When a robot thumb bends at its base, a rigid link makes the outer joint bend too. Datum: the link's lower pin, with z toward the upper pin and x toward the back of the thumb.

- Pins: hardened 2.0 mm dowels, parallel, 41.4 mm apart.
- Lower pin: held in two cheeks 6.4 mm apart. A gear wheel 4.4 mm wide turns between them and must pass through the link's lower end. Beside the wheel, one on each side, turn two flanges 7.2 mm across; their axis is 5.4 mm from the pin.
- Upper pin: crosses a slot 5.2 mm wide.
- A coil spring, 5.9 mm across, lies near the upper pin. Its centre is 2.8 mm behind and 3.8 mm below that pin with the thumb straight, and 4.2 mm behind and 2.3 mm below with it bent. That is for a centred coil: it is 0.3 mm loose all round on its own pin, and its legs push it that far toward the palm.
- Palm side: with the thumb bent, the shank dips into a notch 4.2 mm wide in the edge of a wall. The notch's floor begins 1.8 mm on the palm side of the pin line, 5.2 mm below the upper pin.
- Pull: up to 216 N.
- The link can be seen in the slot and should not shine.
- It swings about 35° on the lower pin and 25° on the upper one, greased; 2,000 a year.

A straight bar between the pins would run into the spring, so the shank bows toward the palm just below the upper eye. At its tightest, its back edge is 0.5 mm on the palm side of the pin line, and the upper eye's outside radius is 1.5 mm, against the lower one's 1.7 mm. With the back edge at 0.3 mm and the upper eye at 1.7 mm too, a centred spring would clear both, but the spring is pushed 0.3 mm toward the palm, so it would overlap them by up to 0.1 mm and rub. As they are, the pushed spring clears both by about 0.1 mm.

The bow puts the pull off-centre. Its section there is 1.4 × 3.6 mm with its middle 1.2 mm off the line: 216 / 5.04 + 216 × 1.2 / 1.18 = 263 MPa. The upper eye has a wall of 0.485 × 5.0 mm on each side of its bore: 216 / 4.85 = 45 MPa. Hardened 420 stainless carries that easily, and its hard eyes run on hardened dowels.

The lower end is a fork. Its arms lie between 2.3 and 3.15 mm from the middle, so the wheel passes between them and the cheeks outside. The upper eye is 5.0 mm wide to fill its slot. Fork, taper and bow would take many cuts, so the link is metal injection moulded, then reamed to 2.03 mm, hardened and blackened.

CAD program (CadQuery, mm):

```python
"""Thumb link."""

import math
import cadquery as cq

ANCHOR = (5.4, 105.0)
CRANK = (4.75, 133.0)
LINK_PIN_D = 2.0
LINK_PLAY = 0.03
LINK_Y, LINK_HALF, LINK_EYE_R, LINK_W, LINK_FORK = (2.3, 3.15), 1.8, (1.7, 1.5), 1.4, (7.5, 10.0, 13.0)  # the lower eye and the upper, which clears the spring; the fork's crotch, and where it tapers to the shank
LINK_HEAD = (2.5, -1.8, -3.2)  # half width of the upper eye, and where it tapers to the shank
LINK_BOW = ((-8.5, -0.7, 0.7), (-5.2, -1.65, -0.2), (-3.8, -1.9, -0.5), (-2.5, -1.9, -0.25), (-1.0, -1.65, 0.9))  # round the spring, which its legs push 0.3 toward the palm: from the upper eye, palm edge, back edge
THUMB_LEAN = 33.0
THUMB_L = 42.8


def polar(radius, angle):
    return radius * math.cos(math.radians(angle)), radius * math.sin(math.radians(angle))


ANCHOR_AT, CRANK_AT = polar(*ANCHOR), polar(*CRANK)


def link_length(lean, length):
    """The link's length, from the lower pin to the upper one."""
    c, s = polar(1, lean)
    x, z = CRANK_AT[0], length + CRANK_AT[1]
    return math.hypot(x * c - z * s - ANCHOR_AT[0], x * s + z * c - ANCHOR_AT[1])


def link_blank(length):
    (inner, outer), (crotch, hip, waist) = LINK_Y, LINK_FORK
    head, chin, throat = LINK_HEAD
    palm = [(x, length + z) for z, x, _ in LINK_BOW]
    back = [(x, length + z) for z, _, x in LINK_BOW]
    half_plan = [(outer, -3), (outer, hip), (LINK_HALF, waist), (LINK_HALF, length + throat), (head, length + chin), (head, length + 3)]

    side = cq.Workplane("XZ", origin=(0, outer, 0))
    link = (
        side.moveTo(LINK_W / 2, 0)
        .lineTo(*back[0])
        .spline(back[1:], includeCurrent=True)
        .lineTo(0, length)
        .lineTo(*palm[-1])
        .spline(palm[-2::-1], includeCurrent=True)
        .lineTo(-LINK_W / 2, 0)
        .close()
        .extrude(2 * outer)
    )
    for r, z in zip(LINK_EYE_R, (0, length)):
        link = link.union(cq.Workplane("XZ", origin=(0, outer, z)).circle(r).extrude(2 * outer))

    plan = (
        cq.Workplane("YZ", origin=(-4, 0, 0))
        .polyline(half_plan + [(-y, z) for y, z in half_plan[::-1]])
        .close()
        .extrude(8)
    )
    fork = (
        cq.Workplane("XY")
        .box(8, 2 * inner, crotch + 5)
        .edges("|X")
        .fillet(0.6)
        .translate((0, 0, (crotch - 5) / 2))
    )
    return link.intersect(plan).cut(fork)


length = link_length(THUMB_LEAN, THUMB_L)
pin_holes = (
    cq.Workplane("XZ", origin=(0, LINK_Y[1] + 0.5, 0))
    .pushPoints([(0, 0), (0, length)])
    .circle((LINK_PIN_D + LINK_PLAY) / 2)
    .extrude(2 * LINK_Y[1] + 1)
)

result = link_blank(length).cut(pin_holes)
```
